Cold, wet hands must hold the port grip of a rescue buoy while it tows a person, with up to 200 N on this grip. The bare polyethylene is slippery; give it a better surface.

Datum: x aft from the nose, y negative to port, z up. The grip is a bar from z = 139 to 169 with R8 edges. Its outer side has rounded corners at (228, -262), (301, -294) and (377, -310); its inner side, toward the hand opening, at (273, -243), (317, -268) and (373, -281). The opening is only about 23 mm wide and must not get narrower.

Two M3 inserts sit in the underside at (280, -266) and (320, -283), with heads 7 mm across and 1 mm proud. A key pad on top has its nearest corners at (246, -261) and (261, -247). Sea water and sun; 1,000 a year.

A closed sleeve can't be put over a loop, and it would narrow the hand opening. So the cover is a C that slides on from outboard. It wraps the top, outer side and underside, and ends at least 4.5 mm short of the opening.

EPDM grips when wet and stands the sun. It is compression moulded, 2 mm thick, to the bar's own shape. The aft end leans by nearly 4 degrees, so that the mould can shut off on it. The fore end is cut diagonally and stays about 9 mm from the key pad.

A tow pulls the hand mostly along the bar, with some 190 of the 200 N. The hand's squeeze presses the rubber on the bar, and friction there carries part of this; the two screws take the rest and keep the cover from creeping off. They sit underneath, away from the palm, in 7.3 mm holes cut in a jig. A metal sleeve with a 10 mm flange stands on each insert head, as the screw's own head would pass through the hole. The flange stops 1.7 mm from the bar, which squeezes the rubber by 0.3 mm.

With no friction at all, each hole would take 95 N on 7 by 1.7 mm of rubber, or 8 MPa. EPDM breaks at some 10 MPa, which leaves little in hand at a cut edge. So the first covers must be pulled wet, with 200 N along the bar, before the series is made.

The part in CadQuery (millimetres):

```python
"""Port grip cover."""

import cadquery as cq

CHINE_Z = 154  # the widest line of the outer side
GRIP_H = 30
GRIP_R = 8
COVER_T = 2
GRIP_OUTLINE = [(138, 98, 15), (228, 262, 70), (301, 294, 200), (377, 310, 42), (434, 234, 15), (300, 130, 15)]
GRIP_HOLE = [(263, 196, 11), (273, 243, 20), (317, 268, 120), (373, 281, 11), (378, 236, 11)]
COVER_OUTLINE = [(240, 281, 0), (270, 251, 0), (307, 269, 120), (353, 283, 0), (356, 330, 0), (260, 330, 0)]  # the aft end leans, so that the mould shuts off on it
COVER_SCREWS = [(280, 266), (320, 283)]  # underneath
HEAD_D = 7
LIMITER_HOLE = HEAD_D + 0.3
GRIP_BOTTOM = CHINE_Z - GRIP_H / 2


def outline(corners, grow=0.0):
    """A wire through corners (x, y, radius), grown all round."""
    face = cq.Face.makeFromWires(cq.Wire.makePolygon([cq.Vector(x, y, 0) for x, y, _ in corners], close=True))
    for x, y, radius in corners:
        if radius:
            corner = cq.selectors.NearestToPointSelector((x, y, 0)).filter(face.Vertices())
            face = face.fillet2D(radius, corner)
    wire = face.outerWire()
    return wire.offset2D(grow)[0] if grow else wire


def grip_loop(proud=0.0):
    return (
        cq.Workplane("XY")
        .add(outline(GRIP_OUTLINE, proud))
        .add(outline(GRIP_HOLE, -proud))
        .toPending()
        .extrude(GRIP_H + 2 * proud)
        .faces("|Z")
        .edges()
        .fillet(GRIP_R + proud)
        .translate((0, 0, GRIP_BOTTOM - proud))
    )


def cover_moulding():
    block = (
        cq.Workplane("XY")
        .add(outline(COVER_OUTLINE))
        .toPending()
        .extrude(GRIP_H + 20)
        .translate((0, 0, GRIP_BOTTOM - 10))
    )
    return grip_loop(COVER_T).intersect(block).cut(grip_loop())


def make_starboard_grip_cover():
    holes = (
        cq.Workplane("XY", origin=(0, 0, GRIP_BOTTOM - 2 * COVER_T))
        .pushPoints(COVER_SCREWS)
        .circle(LIMITER_HOLE / 2)
        .extrude(4 * COVER_T)
    )
    return cover_moulding().cut(holes)


result = make_starboard_grip_cover().mirror("XZ")
```
